A robot's wrist hangs in the end of its forearm on two short trunnions, one pushed in from each side, each carrying a 30 × 55 × 17 mm tapered roller bearing in a common 55 mm bore. The backs of the two inner rings, 42 mm across, face each other 55 mm apart and must be held at that distance while the wrist's fork clamps the stack; the trunnions end in a 29.4 mm nose that reaches 8 mm past each ring. The part is shut in between the bearings, out of sight, before the trunnions go in, and they have to find it blind; it doesn't turn against the rings, sits in grease, and is needed 300 times a year.

The job is a column between two inner rings, so I turn a plain sleeve from C45 bar, 55 mm long.

Its ends are 42 mm across, like the backs of the rings, and stay that size for 6 mm, so they press on the rings alone and keep clear of cages and outer rings.

The bore is 31 mm, which gives the trunnions' noses 0.8 mm of play on each side. A sleeve of 42 mm throughout would drop 6.5 mm to the bottom of the 55 mm bore, and no trunnion would enter it. The middle is therefore 53.5 mm across. It can lie only 0.75 mm off centre, less than the nose's play, and the edges have lead-ins. The spacer so waits in place for both trunnions without a tool to hold it.

The part in OpenSCAD (millimetres):

```openscad
// Bearing spacer.

$fn = 96;

LEAD = 0.8;  // lead-in of seats and spigots

LINK_BORE = 30;  // tapered roller bearing
LINK_RACE = 55;
LINK_LAND = 40;  // lip seal
LINK_EYE = 47;   // length of the eye that holds two bearings

FORE_NEAR = -35;
FORE_FAR = 67;

SPACER_LONG = FORE_FAR - FORE_NEAR - LINK_EYE;
SPACER_END = 6;  // length of the reduced end on each side

end_r = (LINK_LAND + 2) / 2;
body_r = (LINK_RACE - 1.5) / 2;
bore_r = (LINK_BORE + 1) / 2;

module bearing_spacer() {
    rotate_extrude()
        polygon([
            // outside, from the lower end up
            [end_r - LEAD, 0],
            [end_r, LEAD],
            [end_r, SPACER_END],
            [body_r - LEAD, SPACER_END],
            [body_r, SPACER_END + LEAD],
            [body_r, SPACER_LONG - SPACER_END - LEAD],
            [body_r - LEAD, SPACER_LONG - SPACER_END],
            [end_r, SPACER_LONG - SPACER_END],
            [end_r, SPACER_LONG - LEAD],
            [end_r - LEAD, SPACER_LONG],
            // bore, from the upper end down
            [bore_r + LEAD, SPACER_LONG],
            [bore_r, SPACER_LONG - LEAD],
            [bore_r, LEAD],
            [bore_r + LEAD, 0]
        ]);
}

bearing_spacer();
```
